Design the panel that closes the back of a benchtop furnace above and beside its connectors. Coordinates in mm from the bench under the middle of the front, x sideways, y back, z up.

Everything it meets ends in a flat face at y 389. Side panels: flanges x 170.5 to 192.5, rounded by 2 at the outer edge, fixed at x ±180.5, z 40, 220, 400. Top cover: fold up to z 430, equally rounded, fixed at x ±80, z 418. Connector wall: x ±169, up to z 160, fixed at x ±80, z 152. Its fittings lie within x ±147 and below z 137 and must stay reachable. Two stays from the muffle are fixed at x ±150, z 398, and each can push back with 40 N.

A hot ceramic exhaust tube, 27.6 across, comes through at x 0, z 328. An M4 earth stud goes at x −150, z 205. Users wipe the panel with ethanol. It comes off for service. We need 1,000 a year.

Everything it is screwed to ends in one plane, so this panel can stay flat: one laser cut and no bends. It is 1 mm stainless 304, which stands up to ethanol without paint.

The sheet is 381 mm wide and 415 high. It ends 2 mm inside the housing's outer faces, where the neighbours' bends begin to curve away, so it lies flat on them. Below, a cut-out 318 mm wide and up to z 144 leaves the connectors free. The panel still overlaps their wall by 10 mm at each side and 16 mm at the top, which closes the joint.

The exhaust hole is 30 mm, 1.2 mm clear all round, so that the hot tube does not rest on the skin. Twelve 4.8 mm holes take 4.2 mm tapping screws, which bite in the flanges behind. The stays push close to the side panels' upper screws, only 30 mm away, so their 40 N hardly bends the sheet.

CAD program (CadQuery, mm):

```python
"""Rear panel."""

import cadquery as cq

WIDTH, DEPTH, HEIGHT = 385, 390, 430
SKIN = 1
BEND = 2 * SKIN
FOOT_H = 12
UNDER = FOOT_H - SKIN
SIDE_X = WIDTH / 2
WALL_X = 169
WALL_Z = 160
STAY_X = 150
CLEAR = 4.8
MID_Z = 281
MOUTH_H = 132
BOARD, THIN_BOARD, HEATER_T = 25, 20, 15
INNER_H = MOUTH_H + 2 * (HEATER_T + BOARD)
OUTER_H = INNER_H + 2 * THIN_BOARD
CASE_TOP = MID_Z + OUTER_H / 2
EXHAUST_Z = 328
EXHAUST_D = 28
BOTH = (-1, 1)

REAR_HALF = [*[(SIDE_X - 12, z) for z in (40, 220, 400)], (80, WALL_Z - 8), (80, HEIGHT - 12), (STAY_X, CASE_TOP - 9)]
REAR_SCREWS = [(s * x, z) for s in BOTH for x, z in REAR_HALF]
PANEL_EARTH = (-150, 205)

panel = (
    cq.Workplane("XZ", origin=(0, DEPTH, 0))
    .moveTo(0, (UNDER + HEIGHT) / 2)
    .rect(2 * (SIDE_X - BEND), HEIGHT - UNDER - 2 * BEND)
    .extrude(SKIN)
)
tools = cq.Workplane("XZ", origin=(0, DEPTH, 0))
panel = (
    panel
    .cut(tools.moveTo(0, (WALL_Z - 16) / 2).rect(2 * (WALL_X - 10), WALL_Z - 16).extrude(SKIN))
    .cut(tools.moveTo(0, EXHAUST_Z).circle((EXHAUST_D + 2) / 2).extrude(SKIN))
    .cut(tools.moveTo(*PANEL_EARTH).circle(4 / 2).extrude(SKIN))
    .cut(tools.pushPoints(REAR_SCREWS).circle(CLEAR / 2).extrude(SKIN))
)

result = panel
```
